- Long wall of a poker chip tray, and the track for its sliding hood. Two per box, left and right: 10,000 a year.
- Datum: inner face, table, mid-length. The box is 192 mm long; the hood's outer face is 17.5 mm out.
- End walls butt on the inner face, with 2.1 mm pilot holes for 3 x 35 mm countersunk screws at 88 mm either side of the middle, 10 mm up.
- The hood runs on a tongue 6.5 mm high, underside 19 mm up, tip 6.5 mm out. Above it is a channel 6 mm high, open inward from 12 mm out.
- The tongue's sprung tail has a swell 2 mm proud, its crest 85 to 87 mm from the middle when shut. It must settle there almost relaxed.
- Chips reach 42 mm; fingers need about 10 mm of them.
- Loads: 150 N down through the hood; a 5.5 N tray hanging from it.

Everything the hood needs runs lengthwise, so one moulded maple section does most of the work. It is 17.5 mm thick up to a ledge at 19 mm, which carries the hood. Above that come a neck 6 mm thick and a rail 11 mm thick and 5 mm high, which keeps the hood from lifting. The groove between is 7 mm high, and the tongue has 0.5 mm of play above it and at its tip. The top is at 31 mm, leaving 11 mm of chip for the fingers.

After crosscutting, a router rounds the groove's entry by 3 mm and cuts a hollow 2 mm deep for the swell, centred 80 mm from the middle. The swell rests on the hollow's outer flank, which draws the hood shut. The neck is 4 mm there. Both ends are cut alike, so the same part serves left and right.

The screw holes are 3.2 mm, with 7 mm countersinks that sink the heads below the surface.

CAD program (CadQuery, mm):

```python
"""Side. Inner face at y = 0; ledge, running groove and rail toward +y."""

import cadquery as cq

LENGTH = 192
WALL = 17.5  # 11/16 in planed strip
SIDE_H = 31
LEDGE_H = 19  # the cover runs on this step
RAIL_W, RAIL_H = 11, 5  # the rail keeps the cover down
NECK_W = 6  # wood behind the running groove
EDGE_R, CORNER_R = 1, 1.5
GROOVE_TOP = SIDE_H - RAIL_H
HEAD_D = 6
HEAD_SUNK = 0.5
SCREW_X, SCREW_Z = 88, 10
CLEAR_D = 3.2
SINK_D = HEAD_D + 2 * HEAD_SUNK
ENTRY_R = 3
HOLLOW_R, HOLLOW_DEPTH, HOLLOW_RUN = 10, 2, 6
HOLLOW_X = LENGTH / 2 - 16
SIDE_SECTION = [(0, 0), (WALL, 0), (WALL, LEDGE_H), (NECK_W, LEDGE_H), (NECK_W, GROOVE_TOP),
                (RAIL_W, GROOVE_TOP), (RAIL_W, SIDE_H), (0, SIDE_H)]


def strip(section, length):
    """A length of moulding along x."""
    return (
        cq.Workplane("YZ")
        .polyline(section)
        .close()
        .extrude(length / 2, both=True)
        .edges("|X and >Y")
        .fillet(EDGE_R)
    )


plan = (
    cq.Workplane("XY")
    .box(LENGTH, WALL, SIDE_H, centered=(True, False, False))
    .edges("|Z and >Y")
    .fillet(CORNER_R)
)
side = strip(SIDE_SECTION, LENGTH).intersect(plan)
side = side.edges("|Z").filter(lambda e: abs(e.Center().y - RAIL_W) < 1).fillet(CORNER_R)
side = side.faces(">Z").edges().fillet(EDGE_R)

side = (
    side.copyWorkplane(cq.Workplane("ZX", origin=(0, WALL, 0)))
    .pushPoints([(SCREW_Z, -SCREW_X), (SCREW_Z, SCREW_X)])
    .cskHole(CLEAR_D, SINK_D, 90)
)

# entry and hollow at each end, so that both sides are alike
groove_plane = cq.Workplane("XY", origin=(0, 0, LEDGE_H))
neck = (
    groove_plane.rect(LENGTH, 2 * NECK_W)
    .extrude(GROOVE_TOP - LEDGE_H)
    .edges("|Z")
    .fillet(ENTRY_R)
)
entry = (
    groove_plane.center(0, WALL / 2)
    .rect(LENGTH, WALL)
    .extrude(GROOVE_TOP - LEDGE_H)
    .cut(neck)
)
hollows = (
    cq.Workplane("XY", origin=(0, 0, LEDGE_H))
    .pushPoints([(s * HOLLOW_X, NECK_W - HOLLOW_DEPTH + HOLLOW_R) for s in (-1, 1)])
    .slot2D(HOLLOW_RUN + 2 * HOLLOW_R, 2 * HOLLOW_R)
    .extrude(GROOVE_TOP - LEDGE_H)
)

result = side.cut(entry).cut(hollows)
```
